The part wanted is the closing element of a load-holding valve. Dimensions run from its front face, with the valve shut.

It closes on a sharp seat edge, 6.85 mm in diameter, at 5.9 mm. It opens 1.2 mm forward. Six narrow lands in an 8.0 mm bore surround its front end; oil passes between them. Its rear part runs through a piston with a 3.4 mm bore and ends 0.55 mm short of a fixed flat stop at 46.95 mm.

A slotted collar is slid on sideways near the rear end. Its slot is 2.0 mm wide and 2.0 mm deep along the axis; behind it a 3.1 mm recess, floor at 44.9 mm, locks it. The collar needs 0.6 mm of lift to go on.

Load pressure presses it against the stop with 1,030 N. It must seal metal to metal in mineral oil. Quantity: 10,000 a year.

Sealing on a sharp edge under repeated closing asks for a hard, true cone. The poppet is 16MnCr5, turned, case hardened and ground on head, cone and stem.

The head is 7.95 mm, so the lands guide it with 0.05 mm of play. The cone stands 60° to the axis, which gives a wide opening for a short stroke, and reaches beyond the seat on both sides.

The stem is 3.0 mm. Over its free 39 mm it would buckle at about 5 kN, five times the load. Near the end a neck of 1.9 mm takes the collar's slot. It is 2.6 mm long: 2.0 for the collar and 0.6 for the lift. This is the weakest section, at 1,030 N / 2.84 mm² = 363 MPa, which the hardened steel carries. The 1.5 mm head behind it keeps the collar on and meets the stop.

CAD program (CadQuery, mm):

```python
"""Poppet."""

import cadquery as cq
from math import radians, tan

EDGE = 0.2
FLOAT = 0.05
STROKE = 1.2  # from seat to cone, fully open
BORE = 8.0
SLEEVE_L = 39.5
PISTON_AT = 7.0
SEAT_D = 6.85
CONE_ANGLE = 60
PISTON_FLANGE_W = 1.5
PISTON_SPIGOT_L = 1.8
FLANGE_Z = SLEEVE_L - PISTON_AT
PISTON_L = FLANGE_Z + PISTON_FLANGE_W + PISTON_SPIGOT_L
POPPET_AT, POPPET_D, FACE_D, RIM_D, RIM_DROP = 1.1, BORE - FLOAT, 5.8, 6.9, 0.1
STEM_D, STEM_NECK_D, STEM_HEAD_L = 3.0, 1.9, 1.5
COLLAR_W = 2.0
COLLAR_LIFT = 0.6
SEAT_Z = PISTON_AT - POPPET_AT
COLLAR_AT = PISTON_AT + PISTON_L + STROKE
STEM_HEAD_Z = COLLAR_AT + COLLAR_W - POPPET_AT
POPPET_L = STEM_HEAD_Z + STEM_HEAD_L
STEM_GROOVE = (STEM_NECK_D, STEM_HEAD_Z - COLLAR_W - COLLAR_LIFT, COLLAR_W + COLLAR_LIFT)
POPPET_FACE = [(FACE_D, 0), (RIM_D, RIM_DROP), (POPPET_D, RIM_DROP + (POPPET_D - RIM_D) / 2)]
POPPET_CONE = [(d, SEAT_Z + (SEAT_D - d) / 2 / tan(radians(CONE_ANGLE))) for d in (POPPET_D, STEM_D)]
STEM_END = [(STEM_D, POPPET_L - EDGE), (STEM_D - 2 * EDGE, POPPET_L)]


def solid_section(points):
    """The half section through a list of (diameter, z), closed along the axis."""
    points = [(0, points[0][1]), *points, (0, points[-1][1])]
    return cq.Workplane("XZ").polyline([(d / 2, z) for d, z in points]).close()


def groove(floor_d, z, width, open_d):
    return [(open_d, z), (floor_d, z), (floor_d, z + width), (open_d, z + width)]


poppet = solid_section(
    POPPET_FACE + POPPET_CONE + groove(*STEM_GROOVE, STEM_D) + STEM_END
).revolve(360, (0, 0), (0, 1))

result = poppet
```
